Heights are in mm above the underside of the base's centre boss.

- Job: stands still in the hollow swing joint of a robot, leads a 32 mm cable bundle up through it and keeps the joint's grease away from the cables.
- Base: bore 110.02 from 0 to 30. Its underside has four M6 threads, 14 deep, on a 132 circle at 45°.
- Reducer's fixed carrier: bore 110.2 from 30 to 45. Grease must not pass here.
- Reducer's input: bore 120 from 100 to 193, turning at 600 rpm.
- Turret: turns ±180° at 100°/s. It holds a lip seal for a 110 mm shaft from 220 to 232. Its top is at 236, with a 120 hole.
- Fitted from below, after the seal is in place.
- 200 a year.

The tube has to pass a 110 mm seal from below and leave as much room for cables as it can. I turn it from 6061 hollow bar and hard anodise it, as the seal's lip would wear bare aluminium.

The outside is 109.96 mm, which slides into the base and leaves 5 mm to the spinning input. A 98 mm bore leaves a 6 mm wall. An 8 mm flange, 150 across, takes the four screws.

An O-ring groove from 35 to 39 mm lies in the carrier's bore. It is 105.4 mm across its floor, so a 3 mm cord is squeezed to 2.4, and 3.7 mm of wall remain.

The tube ends at 245 mm, 9 above the turret. Its top tapers by 2.5 mm over 7.5 so that the lip rides up without being cut. The inner edge has a 2 mm chamfer for the cables.

CAD program (CadQuery, mm):

```python
"""Cable tube, upright. z = 0 is the underside of the whole base, 170 mm below that of its centre boss: take 170 off a z here for the brief's height."""

import cadquery as cq

CLEAR = {3: 3.4, 4: 4.5, 5: 5.5, 6: 6.6, 8: 9, 10: 11, 12: 13.5, 16: 17.5, 20: 22}  # ISO 273 medium
SLIP = 0.02  # off a spigot that slides into its pilot bore (h7)
LEAD_IN = 0.5  # chamfer on turned edges
RAMP_SLOPE = 1 / 3

O_RING_SEAT = (8, 2.3)
BOSS_UNDER = 170
TUBE_D, TUBE_RING_Z = 110, (205, 205 + O_RING_SEAT[0] / 2)

START, END = BOSS_UNDER - 8, 415
FLANGE_R, TUBE_R, BORE_R = 150 / 2, TUBE_D / 2 - SLIP, 98 / 2
RAMP = 7.5  # length of the lead-in that a seal passes
BORE_CHAMFER = 2  # at the top end

# The corners (r, z): up the outside, then down the bore
tube = (
    cq.Workplane("XZ")
    .polyline(
        [
            (FLANGE_R - LEAD_IN, START),
            (FLANGE_R, START + LEAD_IN),
            (FLANGE_R, BOSS_UNDER - LEAD_IN),
            (FLANGE_R - LEAD_IN, BOSS_UNDER),
            (TUBE_R, BOSS_UNDER),
            (TUBE_R, END - RAMP),
            (TUBE_R - RAMP_SLOPE * RAMP, END),
            (BORE_R + BORE_CHAMFER, END),
            (BORE_R, END - BORE_CHAMFER),
            (BORE_R, START + LEAD_IN),
            (BORE_R + LEAD_IN, START),
        ]
    )
    .close()
    .revolve(360, (0, 0, 0), (0, 1, 0))
)

# O-ring groove
groove = (
    cq.Workplane("XY", origin=(0, 0, TUBE_RING_Z[0]))
    .circle(TUBE_D / 2 + 1)
    .circle(TUBE_D / 2 - O_RING_SEAT[1])
    .extrude(TUBE_RING_Z[1] - TUBE_RING_Z[0])
)

# Clearance holes through the flange
tube_bolts = (
    cq.Workplane("XY", origin=(0, 0, START))
    .polarArray(132 / 2, 45, 360, 4)
    .circle(CLEAR[6] / 2)
    .extrude(8)
)

result = tube.cut(groove).cut(tube_bolts)
```
